Closing the gear train of a micro servo, this see-through part also carries the output and mounts the servo. Heights are from the servo's underside, x from its middle. Below, at z 17.1, lies a 22.6 x 12.0 mm case with 1.0 mm pegs at (-10.15, 4.85) and (10.15, -4.85). Screws of 1.2 mm rise to z 21.45 at (-9.95, -4.65) and (9.95, 4.65). The panel also meets it at z 17.1, with 2 mm screws 27.2 mm apart.

Wheels up to 9.6 mm across turn at x -0.6 (to z 22.55) and x 5.3 (to z 25.4). Above those at x -0.6, a 3.16 mm pinion reaches z 25.6. A fixed 1.13 mm pin at x -0.6 ends at z 27.2. The output's 4.96 mm journal spans z 26.0 to 28.0 with up to 56 N sideways at stall; below it, a 5.7 mm collar must hold the output in when the horn is pulled. The output's dog, 80 degrees wide at radius 3.4 to 4.2 mm (below z 26.0, from the collar outward) and up to z 26.95, must stop 100 degrees either side of +y under 48 N. A 5.1 x 8.6 mm label is glued on top at x -7.65. Yearly need: 300,000.

Bearing, pin seat and stops must keep their places relative to each other, so one moulding in clear ABS holds them all. It parts at the underside of the tabs, every hole is cored, and only the output bearing is reamed, to 5.0 mm.

A round tower with a lobe follows the wheels, with walls near 0.9 mm. The bearing boss, 6.6 mm across, hangs from the tower's roof to z 26.1. At 56 N the journal presses on it with about 6.5 MPa. A second boss steadies the pin's upper end.

Two ribs meet the dog flat. They are tied to boss, roof and wall, and 48 N on 1.3 mm2 gives 36 MPa against the 65 that ABS bears. The tabs are 2.3 mm thick and pocketed 1.2 mm from below to keep the wall even, with 2.7 mm holes for the panel screws. The case screws form their threads in 1.0 mm pilot holes.

CAD program (CadQuery, mm):

```python
"""Top cover."""

from math import asin, cos, hypot, radians, sin, sqrt
import cadquery as cq


class Teeth:
    def __init__(self, count, module):
        self.count = count
        self.module = module

    @property
    def pitch_r(self):
        return self.count * self.module / 2


FIRST_PINION, SECOND_WHEEL = Teeth(12, 0.2), Teeth(47, 0.2)
OUTPUT_X = 5.3
PIN_X = OUTPUT_X - SECOND_WHEEL.pitch_r - FIRST_PINION.pitch_r
UPPER_SEAM = 17.1
TAB_TOP = 19.4
SHOULDER = 23.8
TOWER_TOP = 28.1
OUTPUT_Z = 23.4
OUTPUT_FACE = 2.0
COVER_L, COVER_W = 22.6, 12.0
CORNER_R, EDGE_R, FOOT_R, WALL, COVER_WALL, DRAFT = 0.9, 0.3, 0.35, 1.0, 1.1, 0.55
ROOF = 1.0
ROOM_CORNER_R, ROOM_EDGE_R = 0.4, 0.25
LEAD_IN, SEAT_LEAD_IN = 0.3, 0.15
POST_X, POST_Y, POST_R = 10.15, 4.85, 1.15
PEG_AT = [(-POST_X, POST_Y), (POST_X, -POST_Y)]
PEG_HOLE_D = 1.1
PEG_HOLE_DEPTH = 1.3
PEG_CHAMFER = 0.2
SCREW_X, SCREW_Y = 9.95, 4.65
SCREW_AT = [(-SCREW_X, -SCREW_Y), (SCREW_X, SCREW_Y)]
SCREW_CLEAR_D = 1.3
SCREW_PILOT_D = 1.0
SCREW_PILOT_TOP = 22.2
TAB_SPAN, TAB_W, TAB_CORNER_R, TAB_EDGE_R = 32.1, 11.8, 1.0, 0.2
MOUNT_PITCH, MOUNT_HOLE_D, MOUNT_SLOT_W = 27.2, 2.7, 1.4
TAB_POCKET_DEPTH, TAB_RIM, TAB_RING_D, TAB_RIB_W = 1.2, 1.1, 4.8, 2.4
EJECTOR_D, EJECTOR_X, EJECTOR_Y, EJECTOR_DEPTH = 1.8, 13.1, 3.6, 0.05
TOWER_D, LOBE_D, TOWER_BLEND_R = 11.85, 5.5, 0.8  # as wide as the cover, for a wall that fills
WHEEL_ROOM_D, LOBE_ROOM_D = 10.1, 3.7  # 0.15 or more clear of the teeth
BEARING_BOSS_D, BEARING_BOSS_Z, BEARING_D = 6.6, 26.1, 5.0  # the bore is reamed, to hold its play
PIN_BOSS_D, PIN_BOSS_Z = 3.9, 25.7  # the boss joins the lobe's wall, with no slit between
DOME_X, DOME_D, DOME_H = -6.6, 3.0, 0.8
TOP_LABEL_X, TOP_LABEL_L, TOP_LABEL_W, TOP_LABEL_R = -7.65, 5.1, 8.6, 0.9
RECESS_MARGIN, RECESS_DEPTH, RECESS_PAD = 0.3, 0.1, 0.2
THRUST_COLLAR_D = 5.7  # wider than the journal, so that a pull on the horn bears on the boss
BORE_CHAMFER = 0.1
STOP_ANGLE = 100  # each way from the middle
DOG_AT, DOG_SPAN, DOG_OUTER_R, STOP_RIB_SPAN = 90, 80, 4.2, 20
DOG_SIDE_GAP, DOG_END_GAP = 0.1, 0.15
RUNNING_PLAY = 0.02  # of the wheels on the ground pin; the pin's seat here is size on size
PIN_BORE = 1.15
PIN_HEADROOM = 0.2
PIN_D = PIN_BORE - RUNNING_PLAY
PIN_L = 13
PIN_Z = 14.2


def polar(r, angle):
    return r * cos(radians(angle)), r * sin(radians(angle))


def level(z, x=0):
    return cq.Workplane("XY", origin=(x, 0, z))


def sector_outline(inner_r, outer_r, start, end):
    middle = (start + end) / 2
    wire = (
        cq.Workplane("XY")
        .moveTo(*polar(outer_r, start))
        .threePointArc(polar(outer_r, middle), polar(outer_r, end))
        .lineTo(*polar(inner_r, end))
        .threePointArc(polar(inner_r, middle), polar(inner_r, start))
        .close()
        .val()
    )
    return cq.Sketch().face(wire)


def rounded_outline(length, width, radius):
    return cq.Sketch().rect(length, width).vertices().fillet(radius)


def room_outline(length, width, wall, posts):
    """The inside of a case piece, between its corner posts."""
    return (
        cq.Sketch()
        .rect(length - 2 * wall, width - 2 * wall)
        .push(posts)
        .circle(POST_R, mode="s")
        .reset()
        .clean()
        .vertices()
        .fillet(ROOM_CORNER_R)
    )


def tower_outline(diameter, lobe, blend):
    """A circle round the output with a lobe over the gear pin."""
    r, half = diameter / 2, lobe / 2
    # Centre of the blend, and where it meets the circle
    blend_x, blend_y = OUTPUT_X - sqrt((r + blend) ** 2 - (half + blend) ** 2), half + blend
    share = r / hypot(blend_x - OUTPUT_X, blend_y)
    meet_x, meet_y = OUTPUT_X + (blend_x - OUTPUT_X) * share, blend_y * share
    wire = (
        cq.Workplane("XY")
        .moveTo(PIN_X, -half)
        .lineTo(blend_x, -half)
        .tangentArcPoint((meet_x, -meet_y), relative=False)
        .threePointArc((OUTPUT_X + r, 0), (meet_x, meet_y))
        .tangentArcPoint((blend_x, half), relative=False)
        .lineTo(PIN_X, half)
        .threePointArc((PIN_X - half, 0), (PIN_X, -half))
        .close()
        .val()
    )
    return cq.Sketch().face(wire)


def drafted(outline, base, end, edge_r):
    """The outline raised from the height base to the height end, narrowing by the mould's draft, with that end's edge rounded."""
    body = level(base).placeSketch(outline).extrude(end - base, taper=DRAFT)
    return body.faces(">Z").edges().fillet(edge_r)


def bore(diameter, depth, mouth_d, lead_in):
    """A hole going up from the origin, with a conical mouth."""
    return (
        cq.Workplane("XZ")
        .polyline([(0, 0), (mouth_d / 2, 0), (diameter / 2, lead_in), (diameter / 2, depth), (0, depth)])
        .close()
        .revolve(360, (0, 0), (0, 1))
    )


ceiling, tower_ceiling = SHOULDER - WALL, TOWER_TOP - ROOF
stop_z, stop_face = OUTPUT_Z + OUTPUT_FACE + DOG_END_GAP, STOP_ANGLE + DOG_SPAN / 2

# Gear box, then tabs and tower, each blended into it
cover = drafted(rounded_outline(COVER_L, COVER_W, CORNER_R), UPPER_SEAM, SHOULDER, EDGE_R)
cover = cover.union(drafted(rounded_outline(TAB_SPAN, TAB_W, TAB_CORNER_R), UPPER_SEAM, TAB_TOP, TAB_EDGE_R))
cover = (
    cover.edges()
    .filter(
        lambda e: COVER_L / 2 - CORNER_R < abs(e.Center().x) < COVER_L / 2
        and UPPER_SEAM + FOOT_R < e.Center().z < TAB_TOP + 0.01
    )
    .fillet(FOOT_R)
)
cover = cover.union(drafted(tower_outline(TOWER_D, LOBE_D, TOWER_BLEND_R), ceiling, TOWER_TOP, EDGE_R))
cover = (
    cover.faces()
    .filter(lambda f: SHOULDER + 1 < f.Center().z < TOWER_TOP - 1)  # the tower's sides
    .edges()
    .filter(lambda e: e.Center().z < SHOULDER + 0.01)
    .fillet(FOOT_R)
)

# Room for the gears
cover = cover.cut(drafted(room_outline(COVER_L, COVER_W, COVER_WALL, SCREW_AT + PEG_AT), UPPER_SEAM, ceiling, ROOM_EDGE_R))
cover = cover.cut(drafted(tower_outline(WHEEL_ROOM_D, LOBE_ROOM_D, TOWER_BLEND_R), UPPER_SEAM, tower_ceiling, ROOM_EDGE_R))

# Output bearing
cover = cover.union(level(BEARING_BOSS_Z, OUTPUT_X).circle(BEARING_BOSS_D / 2).extrude(tower_ceiling - BEARING_BOSS_Z))
cover = cover.cut(
    bore(BEARING_D, TOWER_TOP - BEARING_BOSS_Z, BEARING_D + 2 * BORE_CHAMFER, SEAT_LEAD_IN)
    .translate((OUTPUT_X, 0, BEARING_BOSS_Z))
)

# Stop ribs, tied to boss, roof and wall
for start in (DOG_AT + stop_face, DOG_AT - stop_face - STOP_RIB_SPAN):
    rib = sector_outline(THRUST_COLLAR_D / 2 + DOG_SIDE_GAP, (WHEEL_ROOM_D + WALL) / 2, start, start + STOP_RIB_SPAN)
    cover = cover.union(level(stop_z, OUTPUT_X).placeSketch(rib).extrude(tower_ceiling - stop_z))

# Upper seat of the gear pin, scooped for the dog to pass
pin_boss = (
    level(PIN_BOSS_Z, PIN_X)
    .circle(PIN_BOSS_D / 2)
    .extrude(tower_ceiling - PIN_BOSS_Z)
    .cut(level(PIN_BOSS_Z, OUTPUT_X).circle(DOG_OUTER_R + DOG_END_GAP).extrude(tower_ceiling - PIN_BOSS_Z))
)
cover = cover.union(pin_boss).cut(
    bore(PIN_D, PIN_Z + PIN_L + PIN_HEADROOM - PIN_BOSS_Z, PIN_D + 2 * BORE_CHAMFER, SEAT_LEAD_IN)
    .translate((PIN_X, 0, PIN_BOSS_Z))
)

# Label recess, the pad that keeps the wall under it, and the dome
label = rounded_outline(TOP_LABEL_L + 2 * RECESS_MARGIN, TOP_LABEL_W + 2 * RECESS_MARGIN, TOP_LABEL_R + RECESS_MARGIN)
cover = cover.cut(level(SHOULDER - RECESS_DEPTH, TOP_LABEL_X).placeSketch(label).extrude(RECESS_DEPTH))
cover = cover.union(level(ceiling - RECESS_PAD, TOP_LABEL_X).placeSketch(label).extrude(RECESS_PAD))
dome_r = ((DOME_D / 2) ** 2 + DOME_H**2) / (2 * DOME_H)
half_way = asin(DOME_D / 2 / dome_r) / 2
dome = (
    cq.Workplane("XZ")
    .moveTo(DOME_X, ceiling - DOME_H)
    .threePointArc(
        (DOME_X + dome_r * sin(half_way), ceiling - DOME_H + dome_r * (1 - cos(half_way))),
        (DOME_X + DOME_D / 2, ceiling),
    )
    .lineTo(DOME_X, ceiling)
    .close()
    .revolve(360, (DOME_X, 0), (DOME_X, 1))
)
cover = cover.union(dome)

# Walls and pad are scooped round the wheels on the gear pin
cover = cover.cut(level(UPPER_SEAM, PIN_X).circle(WHEEL_ROOM_D / 2).extrude(ceiling - UPPER_SEAM, taper=DRAFT))

# Slotted mounting holes
cover = cover.cut(
    level(UPPER_SEAM).rarray(MOUNT_PITCH, 1, 2, 1).circle(MOUNT_HOLE_D / 2).extrude(TAB_TOP - UPPER_SEAM)
)
cover = cover.cut(
    level(UPPER_SEAM)
    .rarray(TAB_SPAN, 1, 2, 1)
    .rect(TAB_SPAN - MOUNT_PITCH, MOUNT_SLOT_W)
    .extrude(TAB_TOP - UPPER_SEAM)
)

# Pockets under the tabs, each with an ejector print
pocket_l = (TAB_SPAN - COVER_L) / 2 - TAB_RIM
pocket_x = (COVER_L + pocket_l) / 2
pockets = (
    cq.Sketch()
    .push([(-pocket_x, 0), (pocket_x, 0)])
    .rect(pocket_l, TAB_W - 2 * TAB_RIM)
    .reset()
    .push([(-MOUNT_PITCH / 2, 0), (MOUNT_PITCH / 2, 0)])
    .circle(TAB_RING_D / 2, mode="s")
    .reset()
    .rect(TAB_SPAN, TAB_RIB_W, mode="s")
)
cover = cover.cut(level(UPPER_SEAM).placeSketch(pockets).extrude(TAB_POCKET_DEPTH, taper=DRAFT))
cover = cover.cut(
    level(UPPER_SEAM + TAB_POCKET_DEPTH)
    .rarray(2 * EJECTOR_X, 2 * EJECTOR_Y, 2, 2)
    .circle(EJECTOR_D / 2)
    .extrude(EJECTOR_DEPTH)
)

# Holes for the middle case's pegs, and pilot holes for the screws
peg_hole = bore(PEG_HOLE_D, PEG_HOLE_DEPTH, PEG_HOLE_D + PEG_CHAMFER, PEG_CHAMFER)
for x, y in PEG_AT:
    cover = cover.cut(peg_hole.translate((x, y, UPPER_SEAM)))
screw_hole = bore(SCREW_PILOT_D, SCREW_PILOT_TOP - UPPER_SEAM, SCREW_CLEAR_D, LEAD_IN)
for x, y in SCREW_AT:
    cover = cover.cut(screw_hole.translate((x, y, UPPER_SEAM)))

result = cover
```
